This middle ring of a diving multirotor's dry hull works 10 m deep; 20 a year. Heights from its underside, angles from +x: below, a tub (96.2 mm pilot 4 high, 101 × 2.5 face O-ring, eight M3 on radius 57 from 22.5°); at 62, a lid (107.8 mm spigot 9 deep, sealed radially, 5 mm pin on radius 73 at 45°) with latches on the axes (two M2, 43 and 50.5); at 15, a battery cradle (four M3, radius 46.5, 22.5° off ±x); at 22, M10 port on +y, 1.6 mm lead on −x. Arm tubes (22 mm, the last 5 mm stepped down to 20.8, two 5 mm end notches tapered 15° a side, 21.5 × 2 O-ring) enter on the diagonals at 37, to radius 57, with collars on four M3 (25 square) at radius 93, and lift 23 N at radius 275; legs bolt underneath at radius 76 (6 mm peg, four M3, 13 × 21) and push up 108 N at radius 195.

So many interfaces on one ring, at 20 a year, call for printing in PA12, with stock left on the sealing faces and arm bores for machining. The round wall is 3 mm thick; 10 m of water puts 0.1 × 63/3 = 2.1 MPa in it.

The legs load it hardest: 108 N × 132 mm = 14.3 N m at the wall. Each ear is a plate 11 mm thick and 41 mm wide there, which alone would see 17 MPa. Two gussets, 33 mm high at the wall, stiffen it, and 6 mm ribs behind them lead the moment up to the 9 mm top flange.

Each arm gets a 34 mm square socket with an O-ring groove. Two tapered keys at its bottom enter the tube's notches and set its roll and depth. Solid bosses hold the tub's inserts, and four of them grow into the cradle's posts. A 6 mm key in the 97 mm throat lets the tub on one way only. Two recesses under the lid's edge give a thumb its grip.

CAD program (CadQuery, mm):

```python
"""Band."""

import math
import cadquery as cq

ARMS = 4
ARM_ANGLE = 45
BAND_H = 62
SOCKET_Z = 37  # arm axis above the band's underside
M3_CLEAR = 3.4
M2_INSERT = (3, 4)
M3_INSERT = (4, 5)
INSERT_ROOM = 1.5  # hole beyond the insert
LEAD_IN = 0.5
PRINT_STRAY = 0.3  # of a face that stays as printed
PRINT_PLAY = 0.5  # between such faces
WALL = 3
LOBE_R, LOBE_A, LOBE_B = 42, 36, 24  # centre and half axes of the lobes over the arms
LOBE_BLEND = 20
SPIGOT_H = 9
LID_PIN_R, LID_PIN_D, LID_PIN_H = 73, 5, 3
BAND_R, SEAM = 63, 0.8
BAND_UNDERSIDE = [(64, 0), (65, 7), (69, 14), (80, 20)]  # radius, height: the lobes run out into the round foot
MOUTH_D, TOP_FLANGE_T = 108, SPIGOT_H
THROAT_D, BOTTOM_FLANGE_T = 97, 4
SOCKET_W, SOCKET_CORNER, SOCKET_END = 34, 3, 93
WINDOW_FROM, WINDOW_H = 81, 17
EAR_W, EAR_ROOT_W, EAR_T, EAR_END = 34, 42, 11, 88  # it widens evenly from its end into the wall
EAR_CORNER, EAR_BLEND = 3, 4
GUSSET_GAP, GUSSET_END, GUSSET_H = 29, 86, 36  # one on each flank of an ear; a nut driver passes between them
RIB_T, RIB_FOOT, RIB_HEAD = 6, 49, 53  # one behind each gusset
RIB_Y = (GUSSET_GAP + RIB_T) / 2
PAD_R, PAD_INNER_R = 63.5, 57  # flat seats for latches and fittings
PORT_Z, PORT_D, PORT_PAD_D = 22, 10.2, 20  # M10 bulkhead fittings
LATCH_PIVOT_Z, LATCH_PAD_Z, LATCH_PAD_W, LATCH_PAD_H, LATCH_PAD_T = 56.5, 59.5, 13, 22.5, 7.5
POST_R, POST_D, POST_H = 46.5, 8, 15  # carry the battery cradle
POST_ANGLES = [22.5, 157.5, 202.5, 337.5]
THROAT_KEY_W, THROAT_KEY_R, THROAT_KEY_ANGLE = 6, 45.5, 90  # lets the tub on one way only
GRIP_W, GRIP_R = 16, 71  # recesses under two lobes of the lid
LEAD_POT_D = 6  # potted inlet of the water sensor's lead
TUB_SCREWS, TUB_SCREW_R, TUB_SCREW_ANGLE = 8, 57, 22.5
COLUMN_D = 10  # boss round each insert for the tub's screws
LEG_SCREWS_R, LEG_SCREW_PITCH = 76, (13, 21)
LEG_PEG_D = 6
TUBE_FROM = 57
TUBE_BORE = 22.1
TUBE_NOSE_D = 20.8
TUBE_NOSE_L = 5
NOTCH_W = 5
NOTCH_TAPER = 15
KEY_L, KEY_RISE = 3.5, 0.3  # the notches wedge on the sockets' keys without play, this far off the floor
WIRE_BORE, SLEEVE_D, SLEEVE_SHOULDER = 17, 28, 2.5
ARM_GROOVE_D = 25.2
ARM_GROOVE_W = 2.7
HULL_GROOVE_R = 73
COLLAR_SCREW_PITCH = 25
LATCH_HOLES = (-6, -13.5)
EAR_ANGLES = [360 * k / ARMS for k in range(ARMS)]
ARM_ANGLES = [ARM_ANGLE + angle for angle in EAR_ANGLES]


def around(tool, angles):
    """Copies of a tool, turned by these angles round the hull's axis."""
    return cq.Workplane().newObject(
        [tool.val().rotate(cq.Vector(0, 0, 0), cq.Vector(0, 0, 1), angle) for angle in angles]
    )


def lobe_blend():
    """The angle on a lobe's ellipse where its blend begins, and the blend's start, middle and end, for a lobe on +x."""
    low, high = 0, math.pi / 2
    for _ in range(60):
        t = (low + high) / 2
        start = cq.Vector(LOBE_R + LOBE_A * math.cos(t), LOBE_B * math.sin(t), 0)
        normal = cq.Vector(LOBE_B * math.cos(t), LOBE_A * math.sin(t), 0).normalized()
        centre = start + normal * LOBE_BLEND
        if centre.Length > BAND_R + LOBE_BLEND:
            low = t
        else:
            high = t
    inward = centre.normalized()
    middle = centre - (normal + inward).normalized() * LOBE_BLEND
    return math.degrees(t), start, middle, inward * BAND_R


def hull_outline():
    """The circle of the hull with a lobe toward each arm."""
    angle, start, middle, end = lobe_blend()
    centre, up, toward = cq.Vector(LOBE_R, 0, 0), cq.Vector(0, 0, 1), cq.Vector(1, 0, 0)
    half_gap = math.pi / ARMS
    next_end = 2 * half_gap - math.atan2(end.y, end.x)
    lobe = [
        cq.Edge.makeThreePointArc(*[cq.Vector(p.x, -p.y, 0) for p in (end, middle, start)]),
        cq.Edge.makeEllipse(LOBE_A, LOBE_B, centre, up, toward, -angle, 0),
        cq.Edge.makeEllipse(LOBE_A, LOBE_B, centre, up, toward, 0, angle),
        cq.Edge.makeThreePointArc(start, middle, end),
        cq.Edge.makeThreePointArc(
            end,
            cq.Vector(BAND_R * math.cos(half_gap), BAND_R * math.sin(half_gap), 0),
            cq.Vector(BAND_R * math.cos(next_end), BAND_R * math.sin(next_end), 0),
        ),
    ]
    return cq.Wire.assembleEdges(
        [edge.rotate(cq.Vector(0, 0, 0), up, arm) for arm in ARM_ANGLES for edge in lobe]
    )


def notch_outline(length, past):
    """A tapered notch or key that runs along x from the tube's end on x = 0, and starts past that end."""
    slope = math.tan(math.radians(NOTCH_TAPER))
    return [
        (-past, NOTCH_W / 2 + past * slope),
        (-past, -NOTCH_W / 2 - past * slope),
        (length, length * slope - NOTCH_W / 2),
        (length, NOTCH_W / 2 - length * slope),
    ]


def tube_socket(mouth, groove, through):
    """The room for an arm tube whose end is on x = 0: lead-in, O-ring groove, a pocket with two keys for its nose, and the wires' way on to -through."""
    r, nose, step = TUBE_BORE / 2, (TUBE_NOSE_D + PRINT_PLAY) / 2, TUBE_NOSE_L - LEAD_IN
    near, far = groove + ARM_GROOVE_W / 2, groove - ARM_GROOVE_W / 2
    room = (
        cq.Workplane()
        .polyline([
            (mouth, 0), (mouth, r + LEAD_IN), (mouth - LEAD_IN, r), (near, r),
            (near, ARM_GROOVE_D / 2), (far, ARM_GROOVE_D / 2), (far, r), (step, r), (step, nose),
            (-KEY_RISE, nose), (-KEY_RISE, WIRE_BORE / 2), (-through, WIRE_BORE / 2), (-through, 0),
        ])
        .close()
        .revolve(360, (0, 0, 0), (1, 0, 0))
    )
    key = (
        cq.Workplane(origin=(0, 0, WIRE_BORE / 2 + LEAD_IN))
        .polyline(notch_outline(KEY_L, 1))
        .close()
        .extrude(WALL)
    )
    return room.cut(key).cut(key.mirror("XY"))


def leg_ear():
    """The ear for a leg on +x: a plate between two gussets, stronger than the leg, so that a crash breaks the leg and spares the hull."""
    return (
        cq.Workplane()
        .polyline([
            (PAD_INNER_R, -EAR_ROOT_W / 2), (EAR_END, -EAR_W / 2),
            (EAR_END, EAR_W / 2), (PAD_INNER_R, EAR_ROOT_W / 2),
        ])
        .close()
        .extrude(GUSSET_H)
        .edges("|Z and >X")
        .fillet(EAR_CORNER)
        .union(cq.Workplane().circle(BAND_R - PRINT_STRAY).extrude(GUSSET_H))
        .edges("|Z")
        .filter(lambda e: PAD_INNER_R < e.Center().x < BAND_R)
        .fillet(EAR_BLEND)
        .intersect(
            cq.Workplane(origin=(PAD_INNER_R, 0, 0))
            .box(BAND_R, 2 * BAND_R, GUSSET_H, centered=(False, True, False))
        )
        .cut(
            cq.Workplane("XZ")
            .polyline([(PAD_INNER_R, GUSSET_H), (GUSSET_END, EAR_T), (EAR_END, EAR_T), (EAR_END, GUSSET_H)])
            .close()
            .extrude(EAR_ROOT_W, both=True)
        )
        .cut(
            cq.Workplane(origin=(0, 0, EAR_T))
            .box(2 * EAR_END, GUSSET_GAP, GUSSET_H, centered=(True, True, False))
        )
    )


inner, ear = BAND_R - WALL, leg_ear()
band = (
    cq.Workplane()
    .newObject([hull_outline()])
    .toPending()
    .extrude(BAND_H)
    .faces(">Z")
    .edges()
    .chamfer(SEAM)
)
underside = (
    cq.Workplane("XZ")
    .moveTo(*BAND_UNDERSIDE[0])
    .spline(BAND_UNDERSIDE[1:], includeCurrent=True)
    .lineTo(SOCKET_END, BAND_UNDERSIDE[-1][1])
    .lineTo(SOCKET_END, 0)
    .close()
    .revolve(360, (0, 0, 0), (0, 1, 0))
)
band = band.cut(underside)
arm_socket = (
    cq.Workplane("YZ", origin=(TUBE_FROM, 0, SOCKET_Z))
    .rect(SOCKET_W, SOCKET_W)
    .extrude(SOCKET_END - TUBE_FROM)
    .edges("|X")
    .fillet(SOCKET_CORNER)
)
band = band.union(around(arm_socket, ARM_ANGLES))  # arm sockets
window = (
    cq.Workplane(origin=(WINDOW_FROM, 0, SOCKET_Z))
    .box(SOCKET_END - WINDOW_FROM, SOCKET_W, WINDOW_H, centered=(False, True, True))
)
band = band.cut(around(window, ARM_ANGLES))  # their side windows
band = band.union(around(ear, EAR_ANGLES))

# The room inside, between its two flanges
band = band.cut(
    cq.Workplane(origin=(0, 0, BOTTOM_FLANGE_T))
    .circle(inner)
    .extrude(BAND_H - BOTTOM_FLANGE_T - TOP_FLANGE_T)
)
band = band.cut(cq.Workplane().circle(THROAT_D / 2).extrude(BAND_H))
top = cq.Workplane(origin=(0, 0, BAND_H))
band = band.copyWorkplane(top).cskHole(MOUTH_D, MOUTH_D + 4 * LEAD_IN, 60, TOP_FLANGE_T)
band = (
    band.copyWorkplane(top)
    .polarArray(LID_PIN_R, ARM_ANGLE, 360, 1)
    .hole(LID_PIN_D + PRINT_PLAY, LID_PIN_H + 1)
)
grip_h = BAND_H - SOCKET_Z - SOCKET_W / 2
grip = (
    cq.Workplane(origin=(GRIP_R, 0, BAND_H - grip_h))
    .box(SOCKET_END - GRIP_R, GRIP_W, grip_h, centered=(False, True, False))
)
band = band.cut(around(grip, [ARM_ANGLE + 90, ARM_ANGLE + 270]))  # a thumb lifts the lid here, or a blade that bears on the arm's socket

# Ribs lead the legs' moment from the ears up to the top flange
ribs = (
    cq.Workplane("XZ", origin=(0, RIB_Y, 0))
    .polyline([
        (RIB_FOOT, 0), (inner - 0.5, 0), (inner - 0.5, BAND_H - TOP_FLANGE_T),
        (RIB_HEAD, BAND_H - TOP_FLANGE_T), (RIB_FOOT, POST_H),
    ])
    .close()
    .extrude(RIB_T / 2, both=True)
    .mirror("XZ", union=True)
)
band = band.union(around(ribs, EAR_ANGLES))
rib_base = (
    cq.Workplane(origin=(RIB_FOOT, 0, 0))
    .box(inner - RIB_FOOT + 1, 2 * RIB_Y, EAR_T, centered=(False, True, False))
)
band = band.union(around(rib_base, EAR_ANGLES))

# Bores for the arms and inserts for their collars
sleeve = (
    cq.Workplane("YZ", origin=(TUBE_FROM - SLEEVE_SHOULDER, 0, SOCKET_Z))
    .circle(SLEEVE_D / 2)
    .extrude(BAND_R - TUBE_FROM + SLEEVE_SHOULDER)
)
band = band.union(around(sleeve, ARM_ANGLES))
socket = tube_socket(
    WINDOW_FROM - TUBE_FROM, HULL_GROOVE_R - TUBE_FROM, SLEEVE_SHOULDER + LEAD_IN
).translate((TUBE_FROM, 0, SOCKET_Z))
band = band.cut(around(socket, ARM_ANGLES))
socket_end = (SOCKET_END, 0, SOCKET_Z)
entry = (
    cq.Workplane("YZ", origin=socket_end)
    .circle(TUBE_BORE / 2 + LEAD_IN)
    .extrude(WINDOW_FROM - SOCKET_END)
)
band = band.cut(around(entry, ARM_ANGLES))
collar_holes = (
    cq.Workplane("YZ", origin=socket_end)
    .rarray(COLLAR_SCREW_PITCH, COLLAR_SCREW_PITCH, 2, 2)
    .circle(M3_INSERT[0] / 2)
    .extrude(-(M3_INSERT[1] + INSERT_ROOM))
)
band = band.cut(around(collar_holes, ARM_ANGLES))

# Seats for the latches, the tether port on +y and the potted lead on -x
latch_pad = (
    cq.Workplane(origin=(PAD_R - LATCH_PAD_T, 0, LATCH_PAD_Z - LATCH_PAD_H))
    .box(LATCH_PAD_T, LATCH_PAD_W, LATCH_PAD_H, centered=(False, True, False))
)
band = band.union(around(latch_pad, EAR_ANGLES))
latch_holes = (
    cq.Workplane("YZ", origin=(PAD_R, 0, LATCH_PIVOT_Z))
    .pushPoints([(0, z) for z in LATCH_HOLES])
    .circle(M2_INSERT[0] / 2)
    .extrude(-(M2_INSERT[1] + 1))
)
band = band.cut(around(latch_holes, EAR_ANGLES))
port = cq.Workplane("ZX", origin=(0, PAD_R, PORT_Z))
band = band.union(port.circle(PORT_PAD_D / 2).extrude(PAD_INNER_R - PAD_R))
band = (
    band.copyWorkplane(cq.Workplane("ZX", origin=(0, PAD_R, PORT_Z)))
    .cskHole(PORT_D, PORT_D + 0.6, 90, PAD_R - PAD_INNER_R)
)
lead = cq.Workplane("ZY", origin=(-PAD_R, 0, PORT_Z))
band = band.union(lead.circle(LEAD_POT_D / 2 + 2).extrude(PAD_INNER_R - PAD_R))
band = (
    band.copyWorkplane(cq.Workplane("ZY", origin=(-PAD_R, 0, PORT_Z)))
    .hole(LEAD_POT_D, PAD_R - PAD_INNER_R)
)

# Bosses for the tub's screws, posts for the cradle and the key for the tub's pilot
band = band.union(
    cq.Workplane()
    .polarArray(TUB_SCREW_R, TUB_SCREW_ANGLE, 360, TUB_SCREWS)
    .circle(COLUMN_D / 2)
    .extrude(M3_INSERT[1] + INSERT_ROOM + WALL)
)
post = (
    cq.Workplane(origin=((POST_R + TUB_SCREW_R) / 2, 0, 0))
    .slot2D(TUB_SCREW_R - POST_R + POST_D, POST_D)
    .extrude(POST_H)
)
band = band.union(around(post, POST_ANGLES))
throat_key = (
    cq.Workplane(origin=(THROAT_KEY_R, 0, 0))
    .box(inner - THROAT_KEY_R, THROAT_KEY_W, BOTTOM_FLANGE_T, centered=(False, True, False))
)
band = band.union(around(throat_key, [THROAT_KEY_ANGLE]))
band = band.cut(
    cq.Workplane()
    .polarArray(TUB_SCREW_R, TUB_SCREW_ANGLE, 360, TUB_SCREWS)
    .circle(M3_INSERT[0] / 2)
    .extrude(M3_INSERT[1] + INSERT_ROOM)
)
post_hole = (
    cq.Workplane(origin=(POST_R, 0, POST_H))
    .circle(M3_INSERT[0] / 2)
    .extrude(-(M3_INSERT[1] + INSERT_ROOM))
)
band = band.cut(around(post_hole, POST_ANGLES))
leg_holes = (
    cq.Workplane(origin=(LEG_SCREWS_R, 0, 0))
    .circle((LEG_PEG_D + PRINT_PLAY) / 2)
    .rarray(*LEG_SCREW_PITCH, 2, 2)
    .circle(M3_CLEAR / 2)
    .extrude(EAR_T)
)
band = band.cut(around(leg_holes, EAR_ANGLES))

result = band
```
